Each vacuum zone of a router's bed has a valve below it. This part leads the air from the bed's port down to that valve.

- The valve's top has a socket of 50 mm bore, 16 mm deep, with a lead-in. Its air bore is 38 mm and must not be throttled.
- The bed's flat underside is 63 mm above the valve's top face, give or take 1.2 mm. Its port is 40 mm across, and may be up to 4 mm out of line.
- The bed is lowered on last, and nobody can reach the joint after that.
- Both ends must seal at 0.8 bar below atmosphere, in dusty air.
- Quantity: 800 a year.

The lower end has a precise socket and the upper end a loose fit, so they get different seals. I turn the part from acetal tube, one end at a time, with a 38 mm bore throughout.

Below, a 49.8 mm spigot, 15 mm long, carries a 45 × 3 O-ring in a groove 4 mm wide. The ring is squeezed from 3 to 2.5 mm. The spigot is 1 mm shorter than the socket, so the shoulder stands on the valve and sets the height.

Above, a foam ring of 48 × 80 × 10 mm lies on a face 55.8 mm up, and the bed squeezes it to 7.2 mm. With the scatter it works between 6.0 and 8.4 mm. A collar 48 mm across and 5 mm high centres it and never touches the bed. With the port 4 mm off, its edge reaches 24 mm from the axis, just the ring's inner radius.

CAD program (FreeCAD, mm):

```python
"""Riser. Leads a zone valve up to its port. Its spigot carries an O-ring, and its top the foam ring on which the bed panel comes down."""

import FreeCAD as App
import Part
from FreeCAD import Vector

def both(v, about=0):
    return (about - v, about + v)


BED_Z = 750
SPOIL_T, BED_T = 12, 25
BEARER_Z = BED_Z - SPOIL_T - BED_T
MANIFOLD = (300, 100, 6)
MANIFOLD_Z = 470
VALVE_H = 130
VALVE_BORE = 38
SOCKET_D = 50
SPIGOT_L = 15
SEAL_AT = 8
SEAL_GROOVE = (45, 4)
RISER_D, RISER_COLLAR, PORT_SEAL = 80, (48, 5), (10, 7.2)  # the foam ring under the bed, free and fitted, takes 1.2 of scatter in height and 4 sideways
RISER_L = BEARER_Z - MANIFOLD_Z - MANIFOLD[1] / 2 - VALVE_H - PORT_SEAL[1]


def turned(profile):
    """Revolves a profile of (radius, z) about z."""
    points = [Vector(r, 0, z) for r, z in profile]
    section = Part.Face(Part.makePolygon(points + points[:1]))
    return section.revolve(Vector(0, 0, 0), Vector(0, 0, 1), 360)


def riser_profile():
    """The outside of the spigot, from its end to the shoulder that stands on the valve."""
    spigot, root, (far, near) = SOCKET_D / 2 - 0.1, SEAL_GROOVE[0] / 2, both(SEAL_GROOVE[1] / 2, -SEAL_AT)
    return [(spigot - 0.8, -SPIGOT_L), (spigot, 1.5 - SPIGOT_L), (spigot, far), (root, far), (root, near), (spigot, near), (spigot, 0)]


collar, top = RISER_COLLAR[0] / 2, RISER_L + RISER_COLLAR[1]
riser = turned([*riser_profile(), (RISER_D / 2, 0), (RISER_D / 2, RISER_L), (collar, RISER_L), (collar, top - 1), (collar - 1, top),
                (VALVE_BORE / 2, top), (VALVE_BORE / 2, -SPIGOT_L)])

result = riser
Part.show(result)
```
